This plate squeezes a dry clutch disc against a belt pulley, and is pulled off to release it. Heights count from the pulley's friction face.

The disc is 8 thick, lined from 110 to 180 mm diameter. Its hub is 37 across and rises to 19. Everything sits in a 186 mm bore. A flat cover lies at 44, with a 52 mm centre hole and three 8.5 mm holes on a 144 mm circle, through which 8 mm pins drive the plate. Six springs, 22 mm outside and 26 long when fitted, press it from the cover with 2.7 kN in all. A 28 mm shaft runs through the middle. The release bearing (40 bore, 15 wide) starts at height 70 and pulls away from the disc, by up to 3.2 mm.

It turns at about 1,040 r/min and passes up to 60 N m. 300 a year.

Cast iron rubs well on a dry lining and soaks up heat, and a sand casting gives plate and hub in one piece. All working faces are then turned.

The plate is 182 across, 2 mm clear of the bore all round, and 14 thick. The springs set the pockets: 26 mm below the cover is height 18, so six 23 mm pockets go 4 mm deep and leave 10 mm of iron beneath. The three pin holes lie between them.

The hub is 48 mm where it passes the cover, then steps down to a 40 mm seat at height 70. The release pull lands on a circlip at 85. Under its groove a ring of 37.5 over 31 mm is left, and 2.7 kN on 350 mm² is only 8 MPa. The 31 mm bore clears the shaft by 1.5 mm, and a 40 mm recess clears the disc's hub by the same.

The part in FreeCAD (millimetres):

```python
"""Pressure plate."""

import math
import FreeCAD as App
import Part
from FreeCAD import Vector


def polar(radius, angle, centre=(0, 0)):
    return centre[0] + radius * math.cos(math.radians(angle)), centre[1] + radius * math.sin(math.radians(angle))


def circle_of(count, radius, first=0, centre=(0, 0)):
    return [polar(radius, first + 360 * k / count, centre) for k in range(count)]


BEARINGS = {6005: (25, 47, 12, 32), 6006: (30, 55, 13, 38), 6008: (40, 68, 15, 49), 6204: (20, 47, 14, 28.6), 6207: (35, 72, 17, 46.5),
            "NJ204": (20, 47, 14, 29.7), "NJ205": (25, 52, 15, 34.7)}  # bore, outside, width, inner ring
SEAT = 0.01  # a bearing's seat on a shaft is this much over size (k5)
DISC_T = 8
PLATE_T = 14
RELEASE_Z = 70
CLUTCH_SPRINGS = circle_of(6, 68)
CLUTCH_PINS = circle_of(3, 72, 30)
SPRING_SEAT = 18
PLATE_BORE = 31


def discs(centres, d, low, high):
    return [Part.makeCylinder(d / 2, high - low, Vector(x, y, low)) for x, y in centres]


def spun(*points):
    """A turned piece from its half section (radius, z)."""
    corners = [Vector(r, 0, z) for r, z in points]
    face = Part.Face(Part.makePolygon(corners + corners[:1]))
    return face.revolve(Vector(0, 0, 0), Vector(0, 0, 1), 360)


def steps(*lengths, edge=0.5):
    """One side of a half section from steps (diameter, z from, z to), upward, with a cone where they leave a gap; outer corners are broken by edge (negative in a bore)."""
    points, inward = [], math.copysign(1, edge)
    for k, (d, z0, z1) in enumerate(lengths):
        below, above = (inward * (d - lengths[n][0]) > 2.5 * abs(edge) if 0 <= n < len(lengths) else True for n in (k - 1, k + 1))
        points += [(d / 2 - edge, z0), (d / 2, z0 + abs(edge))] if below else [(d / 2, z0)]
        points += [(d / 2, z1 - abs(edge)), (d / 2 - edge, z1)] if above else [(d / 2, z1)]
    return points


def turned(outside, bore, edge=0.5):
    """The turned piece between the steps outside and those of the bore."""
    inside = steps(*bore, edge=-edge)
    return spun(*steps(*outside, edge=edge), *inside[::-1])


back, groove = DISC_T + PLATE_T, RELEASE_Z + BEARINGS[6008][2]
outside = [(182, DISC_T, back), (48, back, RELEASE_Z), (40 + SEAT, RELEASE_Z, groove + 5)]
plate = turned(outside, [(40, DISC_T, back + 2), (PLATE_BORE, back + 2, groove + 5)])
plate = plate.cut(spun((18.75, groove), (21, groove), (21, groove + 1.85), (18.75, groove + 1.85)))  # DIN 471, 40
plate = plate.cut(discs(CLUTCH_SPRINGS, 23, SPRING_SEAT, back + 1))
plate = plate.cut(discs(CLUTCH_PINS, 8, DISC_T - 1, back + 1))

result = plate
Part.show(result)
```
